The toy weighs 80 g, runs on two wheels at 0.9 m/s and has to grip smooth floors without marking them. This is the tyre.

Its rim, measured from the wheel's inner face: a lip 36.2 mm across and 1.0 wide, then a seat of 34.8 up to 7.5, then a flange of 36.6. The axle should ride about 19.5 above the floor. A round well in the body, 42.2 across at its narrowest, surrounds the inner edge.

The motor can put 15 N mm into the wheel, and the tyre must not creep on the rim. It should go on by hand in assembly, with no glue. Indoor use, with dust, hair and claws. 400,000 a year.

With no glue allowed, stretch must hold it. The bore is moulded at 33.7 mm for a 34.8 seat, about 3 %. For a soft TPE of 5 MPa modulus that presses on the rim with some 15 N in all. At a friction of 0.5 it resists about 130 N mm, far above 15.

The section fills the seat between lip and flange, and steps out to 36.2 over the lip.

The tread is a smooth band, which picks up less hair than blocks do. One rib, 1.6 wide and crowned to 39.0, stands 0.25 above it near the outer side. It sets where the tyre runs, and the mould parts on it. Both edges are rounded by 0.4.

There is a price for drawing the crown at 39.0 as moulded: stretched on, it grows to about 40. The axle then rides 0.5 high. The well still clears it by at least 1.1.

CAD program (build123d, mm):

```python
"""Tyre. A smooth band with one running rib, drawn at its moulded bore; it is stretched onto the rim."""

from build123d import *

AXLE_Z = 19.5
RIM_R, RIM_LIP_R, RIM_LIP_W = 17.4, 18.1, 1.0
TYRE_W, TYRE_R, TYRE_INNER_R, TYRE_OUTER_R = 7.5, 19.25, 19.15, 19.0
TYRE_RIB_Z, TYRE_RIB_W = 5.7, 1.6
TYRE_STRETCH = 0.55  # 3 % of the rim

bore, rib_from, rib_to = RIM_R - TYRE_STRETCH, TYRE_RIB_Z - TYRE_RIB_W / 2, TYRE_RIB_Z + TYRE_RIB_W / 2
with BuildPart() as tyre:
    with BuildSketch(Plane.XZ) as section:
        with BuildLine():
            crest = ThreePointArc((TYRE_R, rib_from), (AXLE_Z, TYRE_RIB_Z), (TYRE_R, rib_to))
            Polyline(crest @ 1, (TYRE_OUTER_R, TYRE_W), (bore, TYRE_W), (bore, RIM_LIP_W), (RIM_LIP_R, RIM_LIP_W),
                     (RIM_LIP_R, 0), (TYRE_INNER_R, 0), crest @ 0)
        make_face()
        for corner in ((TYRE_INNER_R, 0, 0), (TYRE_OUTER_R, TYRE_W, 0)):
            fillet(section.vertices().sort_by_distance(corner)[0], 0.4)
    revolve(axis=Axis.Z)

result = tyre.part
```
